- Ties two legs of a drone's landing gear on one side, and carries a cross member at its middle.
- Datum: mid-length. The leg axes are at ±161 mm.
- Each end enters an 18.2 mm socket whose floor is 15 mm from the leg's axis. An M3 screw crosses the socket 26 mm from that axis.
- At the middle, a fitting bored 18.2 mm wraps round the rung, with an M3 screw through it, level.
- The legs lean 14 degrees, so the end screws lean 14 degrees from level.
- In a hard landing the cross member pulls level at the middle with about 450 N.
- Wet, outdoors; weight matters.
- 600 a year.

The sockets call for an 18 mm round member, and a stock tube needs only sawing and drilling. It is 292 mm long, so both ends rest on the socket floors.

The wall is my choice. Taken as simply supported, the pull bends the middle with 450 x 322 / 4 = 36 N m. The middle hole lies just where that stress peaks. A 2 mm wall leaves a section of about 266 mm3 there, so the stress is 136 MPa. In 6061-T6, which yields at 275 MPa, that is half the limit.

Three 3.4 mm holes go through both walls, at the middle and 11 mm from each end. The end pair is turned 14 degrees from the middle one to follow the legs. One jig drills all three, as an error in that angle would twist the frame.

The part in OpenSCAD (millimetres):

```openscad
// Rung.

$fn = 96;

LEG_D = 18;
LEG_X = 161;
LEG_LEAN = 14;
RUNG_WALL = 2;
TEE_SEAT = 15;
TEE_MOUTH = 38;
TEE_SCREW_IN = 12;
TEE_SCREW_Z = TEE_MOUTH - TEE_SCREW_IN;
CLEAR_3 = 3.4;
eps = 0.1;

// Holes across the piece at each x; their mouths face +y, tilted up by lean.
module drilled(xs, lean, d, depth) {
    for (x = xs)
        translate([x, 0, 0])
            rotate([lean - 90, 0, 0])
                cylinder(d = d, h = depth + 2 * eps, center = true);
}

module straight_tube(start, end, wall) {
    translate([start, 0, 0])
        rotate([90, 0, 90])
            linear_extrude(end - start)
                difference() {
                    circle(d = LEG_D);
                    circle(r = LEG_D / 2 - wall);
                }
}

difference() {
    straight_tube(TEE_SEAT - LEG_X, LEG_X - TEE_SEAT, RUNG_WALL);
    drilled([0], 0, CLEAR_3, LEG_D);
    drilled([for (s = [-1, 1]) s * (LEG_X - TEE_SCREW_Z)], LEG_LEAN, CLEAR_3, LEG_D);
}
```
